The lowest phase bar of a fuse switch lies almost behind the fuse contact it feeds, and this conductor joins the two at 125 A. Taking heights from the bar's centre line and depths from its face, the contact's 14 x 18 mm foot sits at depth 34 mm, from 9.5 to 27.5 mm up, with M4 screws at 13.6 and 22.8 mm; an M3 screw through a plastic deck holds the conductor at 7 mm down. Between them sits a bar clamp, from 9 mm below to 18.5 mm above the line and 18.2 mm deep with its screw, which straddles the conductor with cheeks 18.9 mm apart, clamps it with 2,000 N through a 17 mm washer, and is tightened from the front at height 0 by a 2.5 mm key; the dry channel is 27 mm wide and ends 31 mm below the line; yearly need 4,000.

A riser just above the clamp would stand behind the contact's own screws, so the strap goes the other way round. It leaves the bar downward, rises 23 mm below the centre line and folds back over the clamp, as a U. The 28 mm between its legs takes the clamp and screw, 15.2 mm high over the foot, and is open at the top so that the clamp can slide in.

It is blanked from 3 mm copper, folded in a die and tinned. At 20 mm wide it carries 125 / 60 = 2.1 A/mm², and 2.7 A/mm² beside the 4.3 mm holes for the contact's screws.

The front leg covers the clamp screw, so a 4 mm hole lets the key through. The foot is necked to 17.6 mm to fit between the clamp's cheeks, and extends 10 mm above the bar's centre line to support the whole washer. An M3 thread in the copper takes the deck's screw.

The model, in CadQuery:

```python
"""Feed strap L3. Y points up and Z to the front; the origin lies on the face of the middle phase bar, 60 above the centre line of this strap's own bar."""

import cadquery as cq

BAR_PITCH = 60
PHASE_Y = (BAR_PITCH, 0, -BAR_PITCH)
BAR_CLAMP_TIP = -9
STRAP_W, STRAP_T, STRAP_NECK, STRAP_Z = 20, 3, 17.6, 31
STRAP_TOP = STRAP_Z + STRAP_T
FEED_STRAP_RUNS = ((22, -61), (-18, -61), (-83, -31))  # riser and far end of L1, L2, L3
STRAP_SCREW_Y, STRAP_THREAD, STRAP_TOE = (-55, -55, -67), 3, 10
KEY_HOLE = 4
JAW_EDGES = {1: 31, -1: 32.5}
JAW_HOLE = 4.3
JAW_SCREW_Y = 9.3
JAW_SCREW_PITCH = 9.2


def row(count, pitch):
    """Places at even steps about 0."""
    return [(k - (count - 1) / 2) * pitch for k in range(count)]


def jaw_screws(edge, s=1):
    """The two screws of a jaw that runs up (s = 1) or down (s = -1) from its edge."""
    return [(0, s * (edge + JAW_SCREW_Y + y)) for y in row(2, JAW_SCREW_PITCH)]


pole = 2

bar, (riser, end) = PHASE_Y[pole], FEED_STRAP_RUNS[pole]
shoulder, toe = bar + BAR_CLAMP_TIP - 1.2, bar + STRAP_TOE
back, front = riser - STRAP_T / 2, riser + STRAP_T / 2

# Bent strip, with inside radius STRAP_T
strap = (
    cq.Workplane("YZ")
    .polyline([
        (toe, 0), (back, 0), (back, STRAP_TOP), (end, STRAP_TOP),
        (end, STRAP_Z), (front, STRAP_Z), (front, STRAP_T), (toe, STRAP_T),
    ])
    .close()
    .extrude(STRAP_W / 2, both=True)
)
strap = strap.edges("|X").edges(">>Y[1]").fillet(STRAP_T)
strap = strap.edges("|X").edges("<Y").fillet(2 * STRAP_T)

# Narrow neck at the toe
notch_x = (STRAP_NECK / 2 + STRAP_W) / 2
notch_y = (shoulder + toe + STRAP_T) / 2
notches = (
    cq.Workplane("XY")
    .pushPoints([(-notch_x, notch_y), (notch_x, notch_y)])
    .rect(STRAP_W - STRAP_NECK / 2, toe + STRAP_T - shoulder)
    .extrude(STRAP_T)
    .edges("|Z")
    .fillet(1)
)
strap = strap.cut(notches)

# Rounded corners at both tips
strap = strap.edges("|Z").edges(">>Y[-1] or >>Y[-2]").fillet(STRAP_T / 2)

# Holes in the front leg
upper = cq.Workplane("XY", origin=(0, 0, STRAP_Z))
strap = (
    strap
    .cut(upper.pushPoints(jaw_screws(JAW_EDGES[-1], -1)).circle(JAW_HOLE / 2).extrude(STRAP_T))
    .cut(upper.pushPoints([(0, STRAP_SCREW_Y[pole])]).circle(STRAP_THREAD / 2).extrude(STRAP_T))
)
if riser < bar < end:
    strap = strap.cut(upper.pushPoints([(0, bar)]).circle(KEY_HOLE / 2).extrude(STRAP_T))

result = strap
```
